- Drives the toothed belt that carries an autosampler's syringe tower sideways.
- Datum: the shaft's axis, and the flat rear face of an aluminium beam on which the motor sits.
- Beam wall: 8 mm thick, with a 38.2 mm hole on the axis and four M4 threads on a 47.14 mm square.
- Pulley: 6.37 mm pitch radius, beyond the wall, bore 6.35 mm.
- Duty: 26 N in the belt at 250 mm/s and 50 N at peak, in short moves all day and night. No encoder.
- Room: the tower passes 45 mm above the axis. Behind the beam the space is free.
- Supply: 24 V, chopper, 1.4 A peak; the cable comes along the beam from one side.
- In the open, indoors, with occasional drips.
- Quantity: 400 a year.

The belt asks for 26 × 6.37 = 166 N mm at 375 rpm, and 50 × 6.37 = 319 N mm at peak. I buy a size 23 hybrid stepper that holds 0.39 N m. Its 1.8° steps place the tower without an encoder.

The short, round-bodied version is enough: 39 mm long behind the beam. Its 56.4 mm square flange reaches 28.2 mm above the axis, well under the tower's path at 45 mm.

The flange is 5.5 mm thick with 4.5 mm holes, so M4 screws go in from behind, where the space is free. A 38.1 mm pilot, 1.6 mm high, centres it in the wall with 0.1 mm of play; the screws then carry the belt's pull by friction. The lead leaves through a grommet in the side of the body, turned toward the arriving cable.

The model, in CadQuery:

```python
"""X motor's body. The shaft that carries the pulley is modelled as a piece of its own, and turns in the hole on the axis."""

import cadquery as cq

M23_SIDE = 56.4
M23_HOLES = 47.14
M23_PILOT = 38.1
M23_FLANGE = 5.5
M23_L = 39
M23_SHAFT = 6.35
CLEARANCE = {2: 2.4, 2.5: 2.9, 3: 3.4, 4: 4.5}

r = M23_SIDE / 2 - 0.2

flange = (
    cq.Workplane("XY", origin=(0, 0, -M23_FLANGE))
    .box(M23_SIDE, M23_SIDE, M23_FLANGE, centered=(True, True, False))
    .edges("|Z")
    .fillet(4)
    .faces(">Z")
    .workplane()
    .rect(M23_HOLES, M23_HOLES, forConstruction=True)
    .vertices()
    .hole(CLEARANCE[4])
)

body = (
    cq.Workplane("XZ")
    .polyline([
        (0, 1.6), (M23_PILOT / 2 - 0.3, 1.6), (M23_PILOT / 2, 1.3), (M23_PILOT / 2, -1), (r, -1), (r, -11), (r - 0.3, -11), (r - 0.3, -28), (r, -28),
        (r, 1.5 - M23_L), (r - 1.5, -M23_L), (6, -M23_L), (6, 1 - M23_L), (0, 1 - M23_L),
    ])
    .close()
    .revolve(360, (0, 0, 0), (0, 1, 0))
)

# the lead's grommet
grommet = cq.Workplane(obj=cq.Solid.makeCone(4, 3.2, 4.5, pnt=cq.Vector(r - 1, 0, -9.5), dir=cq.Vector(1, 0, 0)))

motor = flange.union(body).union(grommet)

result = motor.faces(">Z").workplane(origin=(0, 0, 1.6)).hole(M23_SHAFT + 0.1)
```
